In a cart's roller deck, eight fixed axles lie 90 mm apart in notches that are open at the top, and something must shut all the notches at once, yet come away with the lane's removable cover when a roller is changed. Heights are from the axles' centres: the notched bar ends 6.3 mm above, the axles reach 6 mm above, and a strip over the chain begins at 27. The cover's web stands in front, with M5 screws coming through it 13 mm above the centres at 38, 241 and 317 mm either side of the middle and M3 screws of a sounder 12 mm above at 134 and 182 on one side, and the chain runs 11 mm behind the web and is oiled through three upright slots in it, 10 mm wide and reaching 23 mm above the centres, in the middle and 279 mm either side; the only load is a roller that is jolted or lifted by hand, indoors, and 120 are needed a year.

One straight strip over all eight notches is the least that works. It is screwed to the cover and not to the notched bar, so taking the cover off opens every notch.

It starts 0.7 mm above the bar and 1 mm above the axles, which can't climb out. Its top is at 25 mm, 2 mm under the strip above.

A gap of 0.2 mm over the bar would be too little. The M5 screws alone have 0.25 mm of play either way in the cover's 5.5 mm holes, and bending and welding add to it, so the strip could catch on the bar and keep the cover from going on. The 0.7 mm leaves 0.45 mm for bending and welding.

The thickness comes from the screws. In 6 mm of mild steel an M5 thread holds well, and the strip still stays 5 mm clear of the chain. The web in front is too thin for threads, so they are tapped here: six M5 and two M3.

A plain strip would also shut the web's three oil slots off from the chain, whose upper run lies 21 mm above the centres. So it has an 8 mm hole behind each slot, 18 mm above the centres, in the middle and 279 mm either side. The holes reach up to 22 mm, which leaves 3 mm of steel over them.

S235 plate, cut by laser to 690 x 18 mm and drilled, is enough for so light a load. The corners are rounded by 3 mm, and it is blackened against rust.

The model, in CadQuery:

```python
"""Axle keeper. z is the height above the floor, with the axles' centres at 630; the cover's web touches the face at y = -545, and the chain lies toward +y."""

import cadquery as cq

SHEET = 3
WEB_Y = 548
BRACKET_X = 279
SLOTTED_X = (-BRACKET_X, 0, BRACKET_X)
SLOTTED_SCREWS = [(x, z) for x in (-38, 38) for z in (618, 643)]
SOUNDER_X, SOUNDER_Z, SOUNDER_HOLES = 158, 630, (48, 24)
BAR_T = 6
BAR_TOP = 655
OIL_HOLE, OIL_HOLE_Z = 8, 648  # behind the web's oil slots
BAR_X = 345
ROLLER_Z = 630
SPINDLE_D = 12
SPINDLE_FLAT = 10
SIDES = (-1, 1)


def grid(w, h, x=0, y=0):
    return [(x + i * w / 2, y + j * h / 2) for i in SIDES for j in SIDES]


WEB_IN = WEB_Y - SHEET
SPINDLE_SLOT = (SPINDLE_D + 0.6, SPINDLE_FLAT + 0.3)
PLATE_SCREWS = [(x + dx, z) for x in SLOTTED_X for dx, z in SLOTTED_SCREWS]
SOUNDER_SCREWS = grid(*SOUNDER_HOLES, SOUNDER_X, SOUNDER_Z)
BAR_SPLIT = ROLLER_Z + SPINDLE_SLOT[0] / 2
BAR_BOTTOM = BAR_SPLIT + 0.7  # clears the notched bar for all the screws' play

keeper = (
    cq.Workplane("XZ", origin=(0, -WEB_IN, 0))
    .moveTo(0, (BAR_BOTTOM + BAR_TOP) / 2)
    .rect(2 * BAR_X, BAR_TOP - BAR_BOTTOM)
    .extrude(-BAR_T)
    .edges("|Y")
    .fillet(3)
)
for d, places in ((5, PLATE_SCREWS), (3, SOUNDER_SCREWS)):
    keeper = keeper.pushPoints([(x, z) for x, z in places if z > ROLLER_Z]).hole(d)
keeper = keeper.pushPoints([(x, OIL_HOLE_Z) for x in SLOTTED_X]).hole(OIL_HOLE)

result = keeper
```
